Two of these uprights form the moving stage of a reel truck's mast: inside each runs a carriage on two rollers, nominally 129.6 mm in diameter and supplied in graded sizes to suit the rails as welded, 41 wide and 700 apart, which travels 2,900 along it and presses with 29 kN per roller in opposite directions. On its outer face it carries two roller stubs with 24 mm spigots, 70 and 770 above its foot, which guide it in the fixed stage; a cross plate is welded to its top, and a stop plate is held to its foot by four M10 screws, 150 apart across the depth and 14 and 56 from the outer face. The hall is dry and dusty, and 40 are needed a year.

The rail is both beam and track, so I use an S355 channel, sawn to length, with its tracks left unpainted.

The rollers set the inside at 130, which leaves 0.4 of play at their nominal size. A rolled and welded channel can vary by more than that, so the rollers are picked to suit each rail. Walls of 20 make it 170 deep. The roller pair bends it with 29 kN × 0.7 m = 20 kNm. On a section modulus of 230 cm³ that is 87 MPa. The flanges reach 70 from the outer face, 50 of it inside, so the 41 mm roller runs fully on them.

The length is the sum of travel, roller spacing, one roller and 15 at each end: 2,900 + 700 + 130 + 30 = 3,760.

The spigot holes lie at mid-depth of the web, where bending stress is lowest. The M10 threads go 28 deep into the flange ends, with 5 mm of steel on either side.

The part in OpenSCAD (millimetres):

```openscad
// Inner rail.

$fn = 96;

RAIL = 170;
FLANGE = 70;
RAIL_T = 20;
INNER_LENGTH = 3760;
STUB_SPIGOT = 24;
STAGE_ROLLERS = [70, 770];
STOP_SCREWS = [for (x = [-1, 1] * (RAIL - RAIL_T) / 2, y = [14, FLANGE - 14]) [x, y]];

eps = 0.01;

module channel(w, h, wall, length) {
    linear_extrude(length)
        difference() {
            translate([-w / 2, 0]) square([w, h]);
            translate([-w / 2 + wall, wall]) square([w - 2 * wall, h - wall + eps]);
        }
}

difference() {
    channel(RAIL, FLANGE, RAIL_T, INNER_LENGTH);

    for (z = STAGE_ROLLERS)
        translate([0, -eps, z])
            rotate([-90, 0, 0])
                cylinder(d = STUB_SPIGOT, h = RAIL_T + 2 * eps);

    for (p = STOP_SCREWS)
        translate([p[0], p[1], -eps])
            cylinder(d = 10, h = 28 + eps);
}
```
